Frame of a robot hand's palm; 200 a year. Axes in mm: x out of the palm, y to the thumb, z to the fingers.

- Three finger drives, 19.6 wide, reach 24.5 behind their axes and 9.8 ahead. Axes at x 0; y, z = 43.5, -1.5; 0, 0.7; -43.5, -1.5. The outer two splay by 5 degrees. Two M2 threads in each rear face, 9 and 17 below those points.
- A like thumb drive points to the wrist, its axis through (-14.5, 19.3, -46), leaning 5 degrees; the thumb swings below it. Its rear faces out of the palm. Its wrist end, 0.5 above that point, bears on the frame and has two M2 threads, 21 behind the axis and 6 and -1.3 from it in y. A 15 mm bush steadies its shaft.
- Wrist plate at z -95: four M4 at x -14 and 2, y -44 and -24.
- Circuit board 32 x 44 at y -33, z -64; four M2 on 26 x 38.
- Two M10 x 1 cable glands on the side away from the thumb; one cable to each digit.
- Covers close front and back.
- Load at the wrist: 3 N m, 12 in a collision.

The drives set the depth. They need 24.5 mm behind their axes and 9.8 ahead, so with a 2 mm floor the frame is 36.5 mm deep. It is 115 mm wide.

Each finger drive stands in a slot 19.9 mm wide, with its rear screwed to the floor. Between the slots the top wall is 5.5 mm thick, and it slopes by 5 degrees at the sides to follow the splay.

The corner toward thumb and wrist is cut away for the thumb's swing. The 3 mm wall above this notch carries the thumb drive and its bush, pressed into a reamed hole.

That leaves a heel 44.5 mm wide for board and wrist screws. A collision puts 12 / (2 × 0.016) = 375 N on each M4, so the sole is 7 mm thick.

I mill it from one 6061 block. Bolted plates would let the drives' angles drift. Pocket corners of 5 mm radius allow a stout cutter, and slanted holes are drilled in a jig.

CAD program (CadQuery, mm):

```python
"""Palm frame."""

import math
import cadquery as cq

PITCH = {1.6: 0.35, 2: 0.4, 2.5: 0.45, 3: 0.5, 4: 0.7, 5: 0.8, 6: 1}
CLEAR = {1.6: 1.8, 2: 2.4, 2.5: 2.9, 3: 3.4, 4: 4.5, 5: 5.5, 6: 6.6}
DRILL_POINT = 0.3  # length of a 118 degree point, times the drill
PRESS = 0.03  # how tight a shaft or pin is that is pressed in
PALM_L, PALM_W = 95, 115
PALM_BACK, PALM_FRONT, PALM_FLOOR = -26.5, 10, 2
PALM_TOP, PALM_RIDGE, PALM_TOP_WALL = -1, 22, 5.5
HEEL_Y, HEEL_WALL, HEEL_SOLE, SIDE_WALL = -13, 2.5, 7, 4.5
PALM_CORNER, POCKET_CORNER, DRIVE_PLAY = 3.5, 5, 0.15
HEEL_SCREWS = [(x, y) for x in (-14, 2) for y in (-44, -24)]
PALM_SCREWS = [(-22, -3.8), (22, -3.8), (53.6, -46), (-53, -91.4), (-17.5, -91.4)]  # y and z
GLANDS = [(0, -58), (0, -75)]
GLAND_THREAD = 10
MAIN_BOARD_AT = (-33, -64)
MAIN_BOARD_SCREWS, LEDGE_W, LEDGE_H = (26, 38), 4, 4
SPLAY = 5
FINGER_ROOTS = {"index": (43.5, -1.5, -SPLAY), "middle": (0, 0.7, 0), "ring": (-43.5, -1.5, SPLAY)}  # y, z and lean
THUMB_ROOT, THUMB_LEAN = (-14.5, 19.3, -46), 5
THUMB_WALL = 3
THUMB_BUSH_D = 15
FINGER_WAYS = {"index": (-19, 29), "middle": (-19, -14.5), "ring": (-19, -29)}  # x and y of the cable holes
THUMB_WAY, WAY_D = (-19, 40), 5.5  # the plug of a digit's cable passes, and a slit rubber bush goes round the cable after it
CHASE_Y, CHASE_Z, CHASE_UP, CHASE_W = (2, 43), -34.5, (26, -10.5), 9  # slot in the floor that takes the cables past the thumb's drive
DRIVE_R = 9.8
HORN_Z = 13
COVER_TOP = 12.5
SIDE_SCREWS = [(-21, 6), (-21, -1.3)]  # x and y from the thumb drive's axis, in its wrist end; in the drive's own frame its rear lies toward -x
REAR_SCREWS = (-4, 4)
UP, DOWN = (0, 0, 1), (0, 0, -1)


class Bore:
    """A drilled hole: its mouth and way, the drill and its depth at full size; a thread (size, pitch, depth), a reamer."""

    def __init__(self, at, along, d, depth, thread=(), ream=0):
        self.at, self.along = at, along
        self.d, self.depth = d, depth
        self.thread, self.ream = thread, ream

    def moved(self, place):
        return Bore(point(place, self.at), way(place, self.along), self.d, self.depth, self.thread, self.ream)


def placed(at, axis=UP, angle=0):
    """A place that is turned about an axis through it."""
    return cq.Location(cq.Vector(*at), cq.Vector(*axis), angle)


def point(place, at=(0, 0, 0)):
    return tuple(round(v, 4) for v in (place * placed(at)).toTuple()[0])


def way(place, along):
    start, end = place.toTuple()[0], (place * placed(along)).toTuple()[0]
    return tuple(round(b - a, 6) for a, b in zip(start, end))


def frame(at=(0, 0, 0), x=(1, 0, 0), z=UP):
    return cq.Location(cq.Plane(at, x, z))


def tapped(at, along, size, depth, pitch=None):
    pitch = pitch or PITCH[size]
    return Bore(at, along, round(size - pitch, 2 if size < 4 else 1), depth + 1.5 * pitch, (size, pitch, depth))


def drill(part, bores):
    """Cuts the holes from the part."""
    cutters = []
    for bore in bores:
        r, lead = (bore.ream or bore.d) / 2, 0.3
        outline = [(0, -lead), (r, -lead), (r, bore.depth), (0, bore.depth + DRILL_POINT * bore.d)]
        if bore.thread:
            size, _, depth = bore.thread
            outline[1:2] = [(size / 2, -lead), (size / 2, depth), (r, depth)]
        cutter = cq.Workplane("XZ").polyline(outline).close().revolve(360, (0, 0, 0), (0, 1, 0))
        cutters.append(cutter.val().moved(cq.Location(cq.Plane(bore.at, normal=bore.along))))
    return part.newObject([part.val().cut(*cutters).clean()])


def outline_sketch(corners, x):
    """A face through (y, z) at x, in which every (y, z, radius) is rounded."""
    sketch = cq.Sketch().face(cq.Wire.makePolygon([cq.Vector(*c[:2]) for c in corners], close=True))
    for u, v, radius in (c for c in corners if len(c) == 3):
        sketch.reset().vertices(cq.selectors.NearestToPointSelector((u, v, 0))).fillet(radius)
    return cq.Workplane("YZ", origin=(x, 0, 0)).placeSketch(sketch.reset())


ROOT_DRIVES = {name: placed((0, y, z), (1, 0, 0), lean) * placed((0, 0, -HORN_Z)) for name, (y, z, lean) in FINGER_ROOTS.items()}
THUMB_AXES = placed(THUMB_ROOT, UP, -90) * placed((0, 0, 0), (0, 1, 0), -90 - THUMB_LEAN)
THUMB_HORN = frame(x=(0, -1, 0), z=(-1, 0, 0))
THUMB_DRIVE = THUMB_AXES * THUMB_HORN * placed((0, 0, -HORN_Z))
MAIN_BOARD_PLACE = frame((PALM_BACK + PALM_FLOOR + LEDGE_H, *MAIN_BOARD_AT), x=(0, 1, 0), z=(1, 0, 0))
MAIN_BOARD_HOLES = [(u * MAIN_BOARD_SCREWS[0] / 2, v * MAIN_BOARD_SCREWS[1] / 2) for u, v in ((1, 1), (-1, 1), (-1, -1), (1, -1))]


def palm_top(y):
    return PALM_TOP - max(0, abs(y) - PALM_RIDGE) * math.tan(math.radians(SPLAY))


def thumb_wall(y, depth=0):
    """Height of the slanted wall under the thumb's first drive, at a depth below the face that the drive bears on."""
    _, y0, z0 = point(THUMB_DRIVE, (0, 0, COVER_TOP + depth))
    return z0 - (y - y0) * math.tan(math.radians(THUMB_LEAN))


def slot_edge(finger, side, z):
    y0, z0, lean = FINGER_ROOTS[finger]
    return y0 + side * (DRIVE_R + DRIVE_PLAY) / math.cos(math.radians(lean)) - (z - z0) * math.tan(math.radians(lean))


def palm_outline(x):
    w, r = PALM_W / 2, PALM_CORNER
    notch = [(HEEL_Y, -PALM_L, r), (HEEL_Y, thumb_wall(HEEL_Y, THUMB_WALL), POCKET_CORNER), (w, thumb_wall(w, THUMB_WALL), r)]
    return outline_sketch([(-w, -PALM_L, r), *notch, (w, palm_top(w), r), (PALM_RIDGE, PALM_TOP, 60), (-PALM_RIDGE, PALM_TOP, 60), (-w, palm_top(w), r)], x)


def palm_room(heel):
    """The room in the palm with a slot for each finger's drive: down to the floor, or with the heel down to the board's ledges."""
    side, inner, r, out = SIDE_WALL - PALM_W / 2, HEEL_Y - HEEL_WALL, POCKET_CORNER, PALM_TOP + 12
    corners = [(side, HEEL_SOLE - PALM_L, r), (inner, HEEL_SOLE - PALM_L, r), (inner, thumb_wall(inner))] if heel else [(side, thumb_wall(side), r)]
    foot = thumb_wall(PALM_W / 2 - SIDE_WALL - 2)
    corners += [(slot_edge("index", 1, foot), thumb_wall(slot_edge("index", 1, foot)), r), (slot_edge("index", 1, out), out)]
    for finger, way_out in (("index", -1), ("middle", 1), ("middle", -1), ("ring", 1)):
        z = palm_top(slot_edge(finger, way_out, 0)) - PALM_TOP_WALL
        corners += [(slot_edge(finger, way_out, z), z), (slot_edge(finger, way_out, out), out)][::way_out]
    _, z0, lean = FINGER_ROOTS["ring"]
    meets = z0 + (slot_edge("ring", -1, z0) - side) / math.tan(math.radians(lean))
    corners += [(slot_edge("ring", -1, out), out), (side, meets)]
    return outline_sketch(corners, PALM_BACK + PALM_FLOOR + heel * LEDGE_H)


def heel_room():
    """A window between the ledges, under the main board."""
    side, inner = SIDE_WALL - PALM_W / 2, HEEL_Y - HEEL_WALL
    room = cq.Sketch().rect(inner - side, MAIN_BOARD_SCREWS[1] - 2 * LEDGE_W).vertices().fillet(POCKET_CORNER).reset()
    return cq.Workplane("YZ", origin=(PALM_BACK, (side + inner) / 2, MAIN_BOARD_AT[1])).placeSketch(room)


def cable_chase():
    (left, right), (y, top), half, r = CHASE_Y, CHASE_UP, CHASE_W / 2, 3.5
    low, high = CHASE_Z - half, CHASE_Z + half
    corners = [(left, low), (right, low), (right, high), (y + half, high), (y + half, top), (y - half, top), (y - half, high), (left, high)]
    return outline_sketch([(*corner, r) for corner in corners], PALM_BACK)


def palm_front_bores():
    return [tapped((PALM_FRONT, y, z), (-1, 0, 0), 2.5, 6) for y, z in PALM_SCREWS]


def palm_back_bores():
    covers = [tapped((PALM_BACK, y, z), (1, 0, 0), 2.5, 6) for y, z in PALM_SCREWS]
    drives = [Bore((PALM_BACK, 0, z), (1, 0, 0), CLEAR[2], PALM_FLOOR).moved(place) for place in ROOT_DRIVES.values() for z in REAR_SCREWS]
    board = [tapped((u, v, -LEDGE_H - PALM_FLOOR), UP, 2, LEDGE_H + PALM_FLOOR + 0.8).moved(MAIN_BOARD_PLACE) for u, v in MAIN_BOARD_HOLES]
    return covers + drives + board


def cable_ways():
    """For each digit the frame on the palm's outside where its cable leaves, and the wall there."""
    ways = {digit: (placed((x, y, palm_top(y)), (1, 0, 0), FINGER_ROOTS[digit][2]), PALM_TOP_WALL) for digit, (x, y) in FINGER_WAYS.items()}
    return {**ways, "thumb": (placed((*THUMB_WAY, thumb_wall(THUMB_WAY[1], THUMB_WALL)), (1, 0, 0), 180 - THUMB_LEAN), THUMB_WALL)}


def palm_cross_bores():
    outside = COVER_TOP + THUMB_WALL
    thumb = [Bore((0, 0, outside), DOWN, THUMB_BUSH_D - 0.5, THUMB_WALL + 1, ream=THUMB_BUSH_D - PRESS)] + [Bore((x, y, outside), DOWN, CLEAR[2], THUMB_WALL) for x, y in SIDE_SCREWS]
    ways = [Bore((0, 0, 0), DOWN, WAY_D, wall + 0.5).moved(place) for place, wall in cable_ways().values()]
    glands = [tapped((x, -PALM_W / 2, z), (0, 1, 0), GLAND_THREAD, SIDE_WALL + 2, pitch=1) for x, z in GLANDS]
    return [bore.moved(THUMB_DRIVE) for bore in thumb] + ways + glands + [tapped((x, y, -PALM_L), UP, 4, HEEL_SOLE + 1.4) for x, y in HEEL_SCREWS]


depth = PALM_FRONT - PALM_BACK
palm = palm_outline(PALM_BACK).extrude(depth)
for room in (palm_room(heel=True), palm_room(heel=False), heel_room(), cable_chase()):
    palm = palm.cut(room.extrude(depth))
palm = drill(palm, palm_front_bores() + palm_back_bores() + palm_cross_bores())

result = palm
```
